This is the front wall of the lower tray of a folding game case. It carries the handle and two catches. Heights are from the wall's underside, lengths from its middle.

- Frame: 369 × 239 mm outside; the end walls are 8.5 mm thick and 25 mm high
- Floor: a 3 mm panel, 360.4 × 230.4 mm, centred and flush with the underside; it must tie the frame together
- Handle: four M3 × 12 button-head screws from inside, at ±48.2 and ±71 mm, 12.5 mm up, on washers 9 mm across and 0.8 mm thick. Heads are 1.65 mm high and must lie below the inner face. Each screw needs 5 mm of thread in the mount outside
- Catches: four 2.2 mm tapping screws from outside, at ±129 and ±149 mm, 7 mm up, reaching 7.5 mm into the wall
- Covering: 0.5 mm thick, folded over all edges
- Load: 100 N on the handle, up to 27 N a screw
- 5,000 a year

The wall must hold small screws and hide large ones. I make it from planed pine, 8.5 × 25 mm, with the grain lengthwise, and mitre its ends to meet the end walls.

A rebate 4.5 mm wide and 3 mm high takes the floor, with 0.3 mm of play at its edge. Glued along its length, the floor takes the handle's pull.

Each M3 screw gets a 3.4 mm hole and a 10 mm counterbore, 3 mm deep. That leaves 5.5 mm of pine under the washer. Of the 12 mm screw, 0.8 mm lies in the washer, 5.5 mm in pine and 0.5 mm in the covering, so 5.2 mm reaches the mount. The head ends 0.55 mm below the inner face. At 27 N the washer presses on the pine with about 0.5 MPa.

The catch screws get 1.5 mm pilots, drilled right through. The long edges are eased to 1 mm so that the covering folds without a sharp crease.

The part in CadQuery (millimetres):

```python
"""Handle wall.

Measured over the covering: the wall's underside is at z = 0.5 and its outer face at y = 0.5.
"""

import cadquery as cq

LENGTH = 370
HEIGHT = 26
HIDE = 0.5  # thickness of the leatherette
CORE, EASE = 8.5, 1  # pine wall and the radius of its edges
FLOOR = 3
REBATE = 4.5
PILOT_D = 1.5
CATCH_X = 139
PLATE_HOLES = 20
PLATE_Z = 7.5
HANDLE_X = 58.5
HANDLE_Z = HEIGHT / 2
MOUNT_HOLES = (-10.3, 12.5)
BOLT_HOLE = 3.4
WASHER_SEAT = 10
WASHER_SUNK = 3
SIDES = (-1, 1)
CATCH_SCREWS = [(PLATE_Z, s * CATCH_X + k * PLATE_HOLES / 2) for s in SIDES for k in SIDES]
MOUNT_SCREWS = [(HANDLE_Z, s * (HANDLE_X + x)) for s in SIDES for x in MOUNT_HOLES]

# rebate for the floor
rebate = (
    cq.Workplane("YZ")
    .center(HIDE + CORE, HIDE)
    .rect(2 * REBATE, 2 * FLOOR)
    .extrude(LENGTH / 2, both=True)
)

# plan of the wall, mitred at 45 degrees at both ends
mitred = (
    cq.Workplane("XY")
    .polyline([
        (-LENGTH / 2, 0),
        (LENGTH / 2, 0),
        (LENGTH / 2 - 2 * CORE, 2 * CORE),
        (-LENGTH / 2 + 2 * CORE, 2 * CORE),
    ])
    .close()
    .extrude(HEIGHT)
)

rail = (
    cq.Workplane("YZ")
    .center(HIDE + CORE / 2, HEIGHT / 2)
    .rect(CORE, HEIGHT - 2 * HIDE)
    .extrude(LENGTH / 2, both=True)
    .edges("|X")
    .fillet(EASE)
    .cut(rebate)
    .intersect(mitred)
)

# screw holes, drilled from the inner face
result = (
    rail.copyWorkplane(cq.Workplane("ZX", origin=(0, HIDE + CORE, 0)))
    .pushPoints(CATCH_SCREWS)
    .hole(PILOT_D)
    .pushPoints(MOUNT_SCREWS)
    .cboreHole(BOLT_HOLE, WASHER_SEAT, WASHER_SUNK)
)
```
